A short tube leads dirty water and air up from a squeegee beam into a soft hose elbow.

1. The beam's flat top is the datum. It has a bore 34 mm in diameter and 10 mm deep, above a 30 mm throat.
2. The elbow's soft cuff has a free bore of 36 mm, is made to stretch over 38 mm, and grips 14 mm of length.
3. The cuff's lower rim must stay at least 20 mm above the beam, clear of the hitch.
4. The hose may tug sideways with about 50 N as the squeegee swings.
5. Grit and fibres must find no step to catch on.
6. The joint to the beam must hold suction, and never needs to be undone.

Everything about this tube is round, so it is turned and bored from 6061 aluminium, then anodised against detergent.

The 30 mm bore runs straight through and matches the throat below, so debris meets no step. The lower end is a spigot 33.9 mm in diameter and 9 mm long, glued into the beam's bore. It stops 1 mm short of the bottom, so the 38 mm shoulder always seats on the beam's top and squares the tube. The glue seals the joint, and fills the 1 mm groove left below the spigot.

Above the beam the tube is 38 mm outside and 42 mm tall. With 14 mm inside the cuff, the rim stays 28 mm above the beam. A chamfer at the top, 2 mm long and 1 mm deep, helps the cuff on.

The spigot's wall is the thinnest section, just under 2 mm. A 50 N tug about 57 mm up gives 2.9 N m, which is only 2 MPa there.

The part in FreeCAD (millimetres):

```python
"""Neck."""

import FreeCAD as App
import Part
from FreeCAD import Vector

BEAM_TOP = 66
NECK_BORE = 34
THROAT = 30
NECK_TOP = 108
NECK = [(THROAT, -9), (NECK_BORE - 1.1, -9), (NECK_BORE - 0.1, -8.5), (NECK_BORE - 0.1, 0), (38, 0), (38, NECK_TOP - BEAM_TOP - 2), (36, NECK_TOP - BEAM_TOP), (THROAT, NECK_TOP - BEAM_TOP)]


def turned(profile):
    """Revolves (diameter, z) points about z."""
    points = [Vector(d / 2, 0, z) for d, z in profile]
    face = Part.Face(Part.makePolygon(points + points[:1]))
    return face.revolve(Vector(0, 0, 0), Vector(0, 0, 1), 360)


result = turned(NECK)
Part.show(result)
```
